- Closes one end of a permanent magnet rotor and gives a place to correct its balance.
- Datum: the end face of the rotor stack, on the shaft axis.
- Shaft seat: ground steel, 26.03 mm. The ring must stay tight on it when the rotor runs 80 K warmer than at assembly.
- Stack: 44 mm core with magnets on it, up to 50.4 mm across, magnetised radially. The ring touches both and must not bridge their field.
- The stator's bore is 51.6 mm. Axial room is 4 mm behind the stack. In front, the same ring fills the 3 mm between the stack and the shaft's 28 mm collar, and so sets the stack's place.
- Speed 2000 rpm.
- Correction: up to 2 g mm in any direction, with putty of 2 g/cm³ that must not fly out.
- Quantity: 40,000 a year.

Steel here would short the magnets' field from their outer faces to the core. Brass doesn't, and it blanks cleanly from strip. The bore is punched small and then turned, because the press fit needs a closer size than punching gives.

At 25.97 mm the bore is 0.06 tight. Brass grows more than steel, by about 8e-6 × 26 × 80 = 0.017 mm, so over 0.04 mm of the fit remains hot.

The ring is 48 mm across, which covers the magnets' inner part and stays 1.8 mm clear of the stator. It is 3 mm thick.

Twelve 3 mm holes on a 37 mm circle take the putty, with 4 mm of brass inside and outside them. Each holds 21 mm³, or 0.8 g mm. Six neighbours filled together add up to 3 g mm, above the 2 asked. The hole's outer wall holds the putty against spin, and the stack closes its floor.

CAD program (build123d, mm):

```python
"""Balance ring. Closes the rotor stack; its holes take the balancing putty."""

from build123d import *

BALANCE_D, BALANCE_T, BALANCE_HOLES, BALANCE_HOLE, BALANCE_PCD = 48, 3, 12, 3, 37
BALANCE_BORE = 25.97  # 0.06 tight on the core's seat
UP = (Align.CENTER, Align.CENTER, Align.MIN)

with BuildPart() as ring:
    Cylinder(BALANCE_D / 2, BALANCE_T, align=UP)
    Hole(BALANCE_BORE / 2)
    with PolarLocations(BALANCE_PCD / 2, BALANCE_HOLES):
        Hole(BALANCE_HOLE / 2)

result = ring.part
```
